Job: stop a wheel rocker on an AGV as its drive wheel rises, before the tyre reaches the bodywork. One per side, 400 a year.

Datum: outer face of the side rail, top of the base plate. The lug may be welded to both. A cross wall, 95.5 mm high, meets the rail's inner face at the same station.

- The rocker is a 12 mm plate standing 54 to 66 mm out from the rail. Its straight upper edge is 89 mm up when level.
- It pivots 37 mm up, 94.5 mm behind the lug's middle, and must stop at 2.5° of rise.
- The base plate ends 38 mm out, where the wheel well begins.
- The rail is 139.5 mm high.

The worst load is 5 kN upward, when the loaded vehicle rests on its drive wheels alone. The frame is powder-coated.

The rocker runs over the open wheel well, so nothing can stand directly beneath the stop. The lug is therefore a hook: a leg beside the rail and a jaw that reaches out over the rocker.

The leg is 34 mm wide, which leaves 4 mm of base plate for the weld. It runs the rail's full height, so the rail takes the jaw's moment, backed by the cross wall behind its lower 95.5 mm. Even if the rail gave no help above the wall, the leg would carry the moment down to it: 5 kN acting 43 mm from the leg's middle gives 215 N m on 2,312 mm³, 93 MPa, and with 12 MPa of tension about 105 MPa. The jaw reaches 70 mm, 4 mm past the rocker.

Its underside is 93.4 mm up. That is the rocker's edge at 2.5°, taken at the lug's front face, 100.5 mm from the pivot.

Laser-cut 12 mm S235 matches the rocker's thickness. At the leg the jaw is 46 mm deep, and 5 kN acting 26 mm out gives 130 N m on 4,250 mm³, about 31 MPa. The top slopes down to a 20 mm tip, and the inner corner has an 8 mm radius.

The model, in OpenSCAD:

```openscad
// Stop lug. It stands on the base plate, in line with the cross wall. Its jaw stops
// the rocker's rise near the wheel, and keeps the tyre off the bodywork. x runs out
// from the rail's outer face; z is counted from the ground, so the base plate's top
// is at 33.

$fn = 96;

CLEARANCE = 27;
SKIN = 2.5;
LEDGE_TOP = 175;
COVER_TOP = LEDGE_TOP - SKIN;
FRAME_T = 6;
BAR_T = 8;
FLOOR = CLEARANCE + FRAME_T;
BULKHEAD_Y = 75.5;
CASTER_H = 74;
ARM_T = 12;
TAIL_Z = CASTER_H + BAR_T;
TAIL_H = 40;
ROCK = 2.5;  // degrees each way: the wheel rises or falls 10 against the line of the casters
PIVOT_Y = -170;
PIVOT_Z = 70;
// its leg and its jaw stand out so far from the rail
STOP_LUG_LEG = 34;
STOP_LUG_REACH = 70;
STOP_LUG_TIP_H = 20;
STOP_LUG_R = 8;

swing = (ARM_T / 2 - BULKHEAD_Y - PIVOT_Y) * tan(ROCK);
jaw = PIVOT_Z + (TAIL_Z + TAIL_H - PIVOT_Z) / cos(ROCK) + swing;
leg = STOP_LUG_LEG;
tip = STOP_LUG_REACH;

module outline() {
    // rounds the inner corner between leg and jaw
    offset(r = -STOP_LUG_R) offset(delta = STOP_LUG_R)
        polygon([
            [0, FLOOR], [leg, FLOOR], [leg, jaw], [tip, jaw],
            [tip, jaw + STOP_LUG_TIP_H], [leg, COVER_TOP], [0, COVER_TOP]
        ]);
}

rotate([90, 0, 0])
    linear_extrude(height = ARM_T, center = true)
        outline();
```
